A small servo motor stands upright on the drive housing of a cassette lift, and this plate joins the two. Measure from the shaft's axis and the housing's top face.

- The housing's top is a U, 36 × 68 outside and open to the front, with 46 between its side walls. M4 threads lie in those walls, 28 either side of the axis.
- A flat sheet cover lies on the housing's front, 18 from the axis, and runs on up across the plate's front edge.
- The gearhead has a pilot 10 across and 2 high, and three M2.5 threads, 5 deep, on a 17 circle, one of them toward the front.
- Its shaft, 6 across, reaches 21 below its face. The coupling's hub, 25 across and 11 deep, begins 5 below the housing's top and should grip at least 9 of the shaft.
- The motor weighs 0.24 kg; peak torque is 0.24 N m. A bellows coupling takes small errors of line.
- Wiped with isopropanol. 150 a year.

Shaft length sets the thickness. With a 6 mm plate, 21 − 6 − 5 = 10 of the shaft enters the coupling's hub. M2.5 × 10 screws then reach 4 into the gearhead's 5 deep threads.

The outline is the housing's own 36 × 68, so the cover lies flat across both. A 10 mm bore with a 0.5 lead-in centres the gearhead's pilot, and the shaft passes through the same hole. The three motor screws go in from below, before the plate is fitted. Their heads hang in the housing's opening, 2.5 above the coupling. At peak torque each takes only 240 / (3 × 8.5) = 9 N.

Two countersunk M4 screws, 28 either side, then go in from above beside the motor. Their cones centre the plate on the housing's threads, and the bellows takes what error is left.

I mill it from 6061 flat bar, since the bore needs a close fit, and leave it bare, as isopropanol does not harm it.

The model, in build123d:

```python
"""Motor plate."""

import math
from build123d import *

CLEAR = {2: 2.4, 2.5: 2.9, 3: 3.4, 4: 4.5, 5: 5.5, 6: 6.6}
SUNK_HEAD = {2: (4.48, 1.3), 2.5: (5.6, 1.5), 3: (6.72, 2), 4: (8.96, 2.5)}  # ISO 10642: across, key
LEAD_IN = 0.5
DRIVE_T = 36
DRIVE_W = 68
MOTOR_PLATE_T, MOTOR_PLATE_SCREWS = 6, [(0, -28), (0, 28)]
PILOT_D = 10
MOTOR_PCD = 17
MOTOR_SCREWS = [(MOTOR_PCD / 2 * math.cos(math.radians(a)), MOTOR_PCD / 2 * math.sin(math.radians(a))) for a in (0, 120, 240)]
WAYS = {"+x": ((1, 0, 0), (0, 1, 0)), "-x": ((-1, 0, 0), (0, 1, 0)), "+y": ((0, 1, 0), (1, 0, 0)),
        "-y": ((0, -1, 0), (1, 0, 0)), "+z": ((0, 0, 1), (1, 0, 0)), "-z": ((0, 0, -1), (1, 0, 0))}
ON, UNDER = (Align.CENTER, Align.CENTER, Align.MIN), (Align.CENTER, Align.CENTER, Align.MAX)


def facing(way, x, y, z, turn=0):
    """A place whose z axis points the given way."""
    return Plane((x, y, z), x_dir=WAYS[way][1], z_dir=WAYS[way][0]).location * Rot(0, 0, turn)


def drill(way, mouths, d, depth):
    """Holes into a face that looks the given way."""
    with Locations(*[facing(way, *p) for p in mouths]):
        Cylinder(d / 2, depth, align=UNDER, mode=Mode.SUBTRACT)


def bored_seat(way, mouth, d, depth):
    """An H7 bore with a lead-in."""
    with Locations(facing(way, *mouth)):
        CounterSinkHole(d / 2, d / 2 + LEAD_IN, depth, 90)


def countersink(way, mouths, m, depth):
    with Locations(*[facing(way, *p) for p in mouths]):
        CounterSinkHole(CLEAR[m] / 2, SUNK_HEAD[m][0] / 2, depth, 90)


def at_height(points, z):
    return [(x, y, z) for x, y in points]


with BuildPart() as plate:
    Box(DRIVE_T, DRIVE_W, MOTOR_PLATE_T, align=ON)
    bored_seat("+z", (0, 0, MOTOR_PLATE_T), PILOT_D, MOTOR_PLATE_T)
    drill("+z", at_height(MOTOR_SCREWS, MOTOR_PLATE_T), CLEAR[2.5], MOTOR_PLATE_T)
    countersink("+z", at_height(MOTOR_PLATE_SCREWS, MOTOR_PLATE_T), 4, MOTOR_PLATE_T)

result = plate.part
```
